- Closes the opening in a robot's floor from below and carries the battery on its upper side.
- Datum: hull centre line, y aft.
- Opening: 52 mm wide from y = -73 to 77, joined to a field 100 mm wide from y = 66 to 146.
- M3 nuts sit in the floor at (±32, -50), (±32, 54) and (±56, 134).
- Battery: 42 x 135 x 28 mm, 0.4 kg, centred at y = 2, held by two straps 12 mm wide. It comes out together with this part.
- Load: the battery jolting at 5 g, about 20 N.
- The ground is near, so keep within 4 mm below the floor, straps and screw heads included.
- Yearly number: 5.

With 4 mm of room below the floor, this stays a flat plate. I laser-cut it from 1.5 mm aluminium and it needs no bend. Between the screw rows at y = -50 and 54 the 20 N gives 520 N mm on a section of 28 mm³, about 18 MPa, so no ribs are needed either.

The outline follows the opening's step: 76 mm wide in front and 122 mm behind. It overlaps the floor by 11 to 12 mm along the sides, enough to put the 3.4 mm screw holes 6 mm outside the opening's edge.

Four slots of 3 x 16 mm take the straps. Their inner edges line up with the battery's sides at x = ±21, so the straps pull straight down and hold it sideways as well. They sit 35 mm either side of the battery's middle.

The model, in CadQuery:

```python
"""Battery hatch."""

import cadquery as cq

M3_FREE = 3.4
TRAY_T = 1.5
BATTERY = (42, 135, 28)
BATTERY_Y = 2
HATCH, HATCH_R = [(76, -78, 77), (122, 60, 152)], 5
HATCH_SCREWS = [(side * x, y) for side in (-1, 1) for x, y in ((32, -50), (32, 54), (56, 134))]
STRAP_Y = (-35, 35)
STRAP_SLOT = (3, 16)


def fields(rows, r, t):
    """Rounded rectangles (width, front, rear) on the centre line, as one plate."""
    plates = [
        cq.Workplane("XY")
        .box(width, rear - front, t, centered=(True, False, False))
        .edges("|Z")
        .fillet(r)
        .translate((0, front, 0))
        for width, front, rear in rows
    ]
    joined = plates[0]
    for plate in plates[1:]:
        joined = joined.union(plate)
    return joined


outline = fields(HATCH, HATCH_R, TRAY_T)
hatch = (
    outline.faces(">Z")
    .workplane(origin=(0, 0, 0))
    .pushPoints(HATCH_SCREWS)
    .hole(M3_FREE)
    .faces(">Z")
    .workplane(origin=(0, 0, 0))
    .pushPoints([(side * (BATTERY[0] + STRAP_SLOT[0]) / 2, BATTERY_Y + y) for side in (-1, 1) for y in STRAP_Y])
    .slot2D(STRAP_SLOT[1], STRAP_SLOT[0], 90)
    .cutThruAll()
)

result = hatch
```
